Small job: a holder for a slotted optical switch on the side wall of a beam, 360 a year. Measure out from the wall, and along the beam from the switch's mounting face. The switch has two M3 holes, 17 and 36 mm out. The wall has two M5 threads at the same height as those holes, 20 and 42 mm along. We must be able to shift the switch 3 mm either way along the beam to set its trip point, and 3 mm either way in and out to centre it on a moving blade. The blade's lower edge passes 12 mm above the screws' height. Two switches sit 20 mm apart, so holders are needed facing both ways. The switch weighs 5 g. Dry, indoors.

The two adjustments are at right angles, so a folded angle gives each its own leg. The foot lies on the wall and has 5.5 mm slots running along the beam; the arm stands out and has 3.4 mm slots running in and out. Each slot allows 3 mm either way.

The arm is 44 mm long, which leaves 3.3 mm of sheet beyond the outer slot, and the foot is 55 mm. The strip is 14 mm high with the slots on its middle line. That keeps it 5 mm below the passing blade, and one piece turned over serves as the opposite hand.

It is laser cut from 3 mm S355 sheet, folded once and zinc plated. A 5 g switch would let it be thinner; I keep 3 mm so that it doesn't bend when knocked.

The part in build123d (millimetres):

```python
"""Sensor bracket. The slots in its foot set the switching point; those in its arm centre the switch on the blade."""

from build123d import *

BEAM_W = 300
ANGLE_T, ANGLE_R = 3, 3  # sheet thickness; radius inside the bend and at the corners
SENSOR_X = 176.5
SENSOR_HOLES_APART = 19
SENSOR_BRACKET_L, SENSOR_BRACKET_OUT, SENSOR_BRACKET_H, SENSOR_SLOT_YS, SENSOR_ADJUST = 55, 44, 14, (20, 42), 3
CLEARANCE = {3: 3.4, 5: 5.5, 6: 6.6, 8: 9, 10: 11}
CUT = Mode.SUBTRACT


def bent_angle(leg_x, leg_y, width, plane):
    """Bent sheet with rounded corners, the outside of its bend at the origin."""
    with BuildPart() as angle:
        with BuildSketch(plane) as sketch:
            Polygon((0, 0), (leg_x, 0), (leg_x, ANGLE_T), (ANGLE_T, ANGLE_T), (ANGLE_T, leg_y), (0, leg_y), align=None)
            fillet(sketch.vertices().sort_by_distance((ANGLE_T, ANGLE_T))[0], ANGLE_R)
            fillet(sketch.vertices().sort_by_distance((0, 0))[0], ANGLE_R + ANGLE_T)
        extrude(amount=width / 2, both=True)
        fillet(angle.edges().group_by(SortBy.LENGTH)[0], ANGLE_R)
    return angle.part


with BuildPart() as bracket:
    add(bent_angle(SENSOR_BRACKET_OUT, SENSOR_BRACKET_L, SENSOR_BRACKET_H, Plane.XY))
    with BuildSketch(Plane.YZ):
        with Locations(*((y, 0) for y in SENSOR_SLOT_YS)):
            SlotCenterToCenter(2 * SENSOR_ADJUST, CLEARANCE[5])
    with BuildSketch(Plane.XZ):
        with Locations((SENSOR_X - BEAM_W / 2, 0)), GridLocations(SENSOR_HOLES_APART, 0, 2, 1):
            SlotCenterToCenter(2 * SENSOR_ADJUST, CLEARANCE[3])
    extrude(amount=ANGLE_T, both=True, mode=CUT)

result = bracket.part
```
